A small R134a condenser has 24 level copper tubes between end plates 310 mm apart. A fan draws room air across them. Four equal blocks of cooling surface, side by side, fill the length; design one block.
- Tubes: 8.0 mm outside when they are pushed through, then expanded for good to 8.4 mm.
- Pattern: three rows, 21.65 mm apart in the air's direction, each of eight tubes at 25 mm pitch. The middle row stands 12.5 mm higher.
- Room, from the axis of the lowest tube in the front row: 29 mm forward, 58 mm back, 26 mm down to the casing. Another coil begins 193.75 mm above.
- Duty of the whole condenser: 1.5 kW into 650 m³/h of air.
- Workshop dust must come out with an air gun.
- Rooms up to 40 °C.
- 4800 blocks a year.

Each block is a stack of 31 plate fins, pressed from 0.15 mm 3003-H14 strip, 65 mm deep and 200 mm high. Four stacks of 77.5 mm fill the 310 mm.

The fins stand at 2.5 mm pitch. Closer fins would give more surface, but 2.35 mm of clear gap lets an air gun blow the dust out. One stack has 31 × 2 × (65 × 200 − 24 × 59) mm² = 0.72 m² of fin and 31 × 24 × π × 8.66 × 2.35 mm² = 0.05 m² of collar, the condenser 3.1 m². The air arrives at 0.18 m³/s / 0.062 m² = 2.9 m/s and warms by about 7 K.

Every hole has a collar that reaches to the next fin. The collars set the pitch without spacers, and they carry heat from the tube over their whole length, where a bare hole would touch it with a 0.15 mm edge.

The holes are 8.36 mm. An 8.0 mm tube slides in with 0.36 mm of play; expanded to 8.4 mm, it stretches the collar by 0.04 mm and stays tight.

The part in FreeCAD (millimetres):

```python
"""Condenser fins.

x runs back with the air, y up and z along the tubes. The origin is the lower front corner of the first fin,
7.5 mm ahead of the axis of the lowest tube in the front row and 6.25 mm below it.
"""

import FreeCAD as App
import Part
from FreeCAD import Vector

COIL_Z = 546  # height in the machine of the middle of both coils, this one and the one above it, taken together
TUBE_PITCH = 25
ROW_PITCH = 21.65
CONDENSER_TUBES, COOLER_TUBES, ROWS = 8, 9, 3
ROW_Y = [-186 + row * ROW_PITCH for row in range(ROWS)]
PACK_Z = COIL_Z - (CONDENSER_TUBES + COOLER_TUBES) * TUBE_PITCH / 2
FIN_T = 0.15
FIN_PITCH = 2.5
FIN_COUNT = 31
FIN_DEPTH, FIN_LEAD, FIN_HOLE = 65, 7.5, 8.36
STACK_LENGTH = FIN_COUNT * FIN_PITCH
Z = Vector(0, 0, 1)


def tube_at(row, k):
    """The machine's y (back) and z (up) of the k-th tube from the bottom; the middle row stands half a pitch higher."""
    return ROW_Y[row], PACK_Z + TUBE_PITCH * (k + 0.25 + row % 2 / 2)


def fin_holes(tubes):
    return [(y - ROW_Y[0] + FIN_LEAD, z - PACK_Z) for y, z in (tube_at(row, k) for row in range(ROWS) for k in range(tubes))]


def drill(shape, d, starts, way, depth):
    """Round holes from each start along way."""
    return shape.cut([Part.makeCylinder(d / 2, depth, start, way) for start in starts])


tubes = CONDENSER_TUBES

fins = [Part.makeBox(FIN_DEPTH, tubes * TUBE_PITCH, FIN_T, Vector(0, 0, k * FIN_PITCH)) for k in range(FIN_COUNT)]
collars = [Part.makeCylinder(FIN_HOLE / 2 + FIN_T, STACK_LENGTH, Vector(x, y, 0)) for x, y in fin_holes(tubes)]
part = fins[0].multiFuse(fins[1:] + collars).removeSplitter()
part = drill(part, FIN_HOLE, [Vector(x, y, -1) for x, y in fin_holes(tubes)], Z, STACK_LENGTH + 2)

result = part.removeSplitter()
Part.show(result)
```
